- This link pushes the thumb's tip segment in a hand exoskeleton, and must stop the thumb's end joint when open and when bent.
- Datum: rear M2 pin at 0; front M2 pin at 48 mm, on a seat on the thumb.
- Rear: it fits a 7 mm gap and takes a strut's 2.6 mm tongue in its middle.
- Front: it fits a 7 mm gap. The seat has a flat deck 3.3 mm below the pin, from 3.3 to 9 mm ahead of it.
- Joint open: the link rises rearward at 33° to the deck, and must stop.
- Joint bent: it has turned 36° down toward the seat. A rib, 9 to 12 mm behind the front pin, then meets it 3 mm below the pin line.
- Stall load at either stop: 0.8 N m about the front pin.
- Make 20 a year.

The link can rock on the seat like a foot, so both stops come from its own outline. Beyond the front pin I add a toe, 8 mm long, turned 33° up from the link's axis. Its sole is then parallel to the deck just as the joint is fully open. Behind the pin the underside is flat for 12 mm, 3 mm below the pin line, and lands on the rib when the joint is bent.

The toe carries more: 0.8 N m at about 6 mm is 130 N. For that the link is 6.6 mm wide right to its end, which also fills the 7 mm gap. Through the front eye, 6 mm deep less the 2.1 mm hole, 800 N mm gives about 21 MPa, well below the resin's strength.

Toward the rear the load is smaller and the body tapers to 4 mm deep. A slot there, 3 mm wide and 11.5 mm deep from the link's end, so 8.5 mm past the pin, takes the strut. It is printed in resin on edge, and the holes are drilled in line.

CAD program (FreeCAD, mm):

```python
"""Thumb second stay, from its rear pin F to its front pin J. A toe beyond J lands on the deck of the tip saddle, the thumb's seat, before the joint is straight."""

import math
import FreeCAD as App
import Part
from FreeCAD import Vector

LEAD_IN = 0.3
PLAY = 0.2  # at each side of a tongue in its fork
PIVOT_HOLE = 2.1
EYE_D = 6
TONGUE_W, BAR_W = 2.6, 6.6  # two layers of a knuckle, one inside the other
SHORT_DEPTH = 4
SLOT_REACH = 8.5
LEVER_TOP = {"Thumb": (97, 41.5)}
THUMB_ROCKER, THUMB_KNUCKLE, THUMB_SPREAD = (167.5, 12.5), (189.5, 2.5), 29
LINKS = {
    "Thumb": dict(DE=53, EF=52, FJ=48, CG=20, GH=23, GE=31, FI=32),
}
STOP_TIP = 2.5
JOINT_OPEN = -2
STAY_TOE, STAY_LANDING = 8, 12  # the toe reaches so far ahead of the front pin, and the flat underside so far behind it
SEGMENTS = {"Thumb": (40, 33)}
RADII = {"Thumb": (11, 10.5, 9.5)}
PIN_LIFT = 5.5
SADDLES = {
    "Thumb": ((7.5, 38, 11.5, 20), (5.5, 37, 19)),
}
THUMB_PIN_LIFT = 9  # the thumb's first saddle carries both pins on a block


def polar(origin, angle, along, up=0):
    c, s = math.cos(math.radians(angle)), math.sin(math.radians(angle))
    return origin[0] + along * c - up * s, origin[1] + along * s + up * c


def heading(a, b):
    return math.degrees(math.atan2(b[1] - a[1], b[0] - a[0]))


def apex(a, from_a, b, from_b):
    """Where two links from a and b meet, to the left of the line a-b."""
    base = math.dist(a, b)
    along = (from_a ** 2 - from_b ** 2 + base ** 2) / (2 * base)
    return polar(a, heading(a, b), along, math.sqrt(from_a ** 2 - along ** 2))


def saddle_pins(digit, segment):
    lift = THUMB_PIN_LIFT if (digit, segment) == ("Thumb", 0) else PIN_LIFT
    return [(x, RADII[digit][segment] + lift) for x in SADDLES[digit][segment][2:]]


def chain(digit):
    """The pivots of the thumb, worked out from its link lengths; "bend" holds the direction of each segment."""
    link, length = LINKS[digit], SEGMENTS[digit]
    p = dict(C=THUMB_ROCKER, M=THUMB_KNUCKLE, D=LEVER_TOP[digit], bend=[THUMB_SPREAD])
    p["H"], p["I"] = (polar(p["M"], p["bend"][0], *pin) for pin in saddle_pins(digit, 0))
    p["P"] = polar(p["M"], p["bend"][0], length[0])
    p["G"] = apex(p["C"], link["CG"], p["H"], link["GH"])
    p["E"] = apex(p["D"], link["DE"], p["G"], link["GE"])
    p["F"] = apex(p["E"], link["EF"], p["I"], link["FI"])
    pin = saddle_pins(digit, 1)[0]
    p["J"] = apex(p["F"], link["FJ"], p["P"], math.hypot(*pin))
    p["bend"].append(heading(p["P"], p["J"]) - heading((0, 0), pin))
    return p


def swung(pin, joint, bend):
    return polar(joint, heading(joint, pin) - bend, math.dist(joint, pin))


def thumb_stay_turn(ip):
    """The direction of the thumb's second stay from its pin, in the tip saddle's frame, with that joint bent so far."""
    p, link = chain("Thumb"), LINKS["Thumb"]
    pin = swung(p["J"], p["P"], ip)
    return heading(pin, apex(p["I"], link["FI"], pin, link["FJ"])) - p["bend"][1] + ip


def line(a, b):
    return Part.LineSegment(a, b).toShape()


def arc(a, middle, b):
    return Part.Arc(a, middle, b).toShape()


def bore(diameter, length):
    """A hole along Y with a lead-in at both mouths."""
    r, half = diameter / 2, length / 2
    points = [(0, -half - LEAD_IN), (r + 2 * LEAD_IN, -half - LEAD_IN), (r, LEAD_IN - half), (r, half - LEAD_IN),
              (r + 2 * LEAD_IN, half + LEAD_IN), (0, half + LEAD_IN)]
    profile = Part.makePolygon([Vector(x, y, 0) for x, y in points + points[:1]])
    return Part.Face(profile).revolve(Vector(0, 0, 0), Vector(0, 1, 0), 360)


def slot(width, reach, eye=EYE_D):
    """The gap of a fork round a pin at the origin, running toward +X, flared at its mouth."""
    y, lip, r = width / 2, eye / 2, 0.5
    mid = r * math.sqrt(0.5)

    def at(px, py):
        return Vector(px, py, -EYE_D)

    mouth, flare = (-lip - 2 * LEAD_IN, y + 2 * LEAD_IN), 2 * LEAD_IN - lip
    gap = Part.Wire([
        line(at(mouth[0], -mouth[1]), at(flare, -y)),
        line(at(flare, -y), at(reach - r, -y)),
        arc(at(reach - r, -y), at(reach - r + mid, -y + r - mid), at(reach, -y + r)),
        line(at(reach, -y + r), at(reach, y - r)),
        arc(at(reach, y - r), at(reach - r + mid, y - r + mid), at(reach - r, y)),
        line(at(reach - r, y), at(flare, y)),
        line(at(flare, y), at(*mouth)),
        line(at(*mouth), at(mouth[0], -mouth[1])),
    ])
    return Part.Face(gap).extrude(Vector(0, 0, 2 * EYE_D))


def leave(centre, a, b):
    """Where the line from a to b comes out of the eye round that centre."""
    along = (b - a).normalize()
    start = a - centre
    back = start.dot(along)
    return a + along * (math.sqrt(back ** 2 - start.dot(start) + (EYE_D / 2) ** 2) - back)


def eye_arc(centre, a, b):
    """The shorter way round an eye from a to b."""
    return arc(a, centre + ((a + b) * 0.5 - centre).normalize() * (EYE_D / 2), b)


NARROW_GAP = TONGUE_W + 2 * PLAY

length, eye, sole = LINKS["Thumb"]["FJ"], EYE_D / 2, -EYE_D / 2 - LEAD_IN
toe = [polar((length, 0), 180 - thumb_stay_turn(JOINT_OPEN), *at) for at in ((STAY_TOE / 2, sole), (STAY_TOE, sole), (STAY_TOE, sole + STOP_TIP))]

# The link seen from the side: two eyes, and the bar with its toe
rear_low, landing, front_low, toe_heel, toe_end, toe_top, front_high, rear_high = (
    Vector(x, -BAR_W / 2, z) for x, z in
    ((0, -SHORT_DEPTH / 2), (length - STAY_LANDING, -eye), (length, -eye), *toe, (length, eye), (0, SHORT_DEPTH / 2)))
rear, front = Vector(0, -BAR_W / 2, 0), Vector(length, -BAR_W / 2, 0)
rear_bottom = leave(rear, rear_low, landing)
rear_top = leave(rear, rear_high, front_high)
front_bottom = leave(front, front_low, toe_heel)
front_top = leave(front, front_high, rear_high)
side = Part.Wire([
    line(rear_bottom, landing),
    line(landing, front_low),
    eye_arc(front, front_low, front_bottom),
    line(front_bottom, toe_heel),
    line(toe_heel, toe_end),
    line(toe_end, toe_top),
    line(toe_top, front_high),
    eye_arc(front, front_high, front_top),
    line(front_top, rear_top),
    arc(rear_top, rear - Vector(eye, 0, 0), rear_bottom),
])

result = Part.Face(side).extrude(Vector(0, BAR_W, 0))
result = result.cut(slot(NARROW_GAP, SLOT_REACH))
for x in (0, length):
    result = result.cut(bore(PIVOT_HOLE, BAR_W).translated(Vector(x, 0, 0)))

Part.show(result)
```
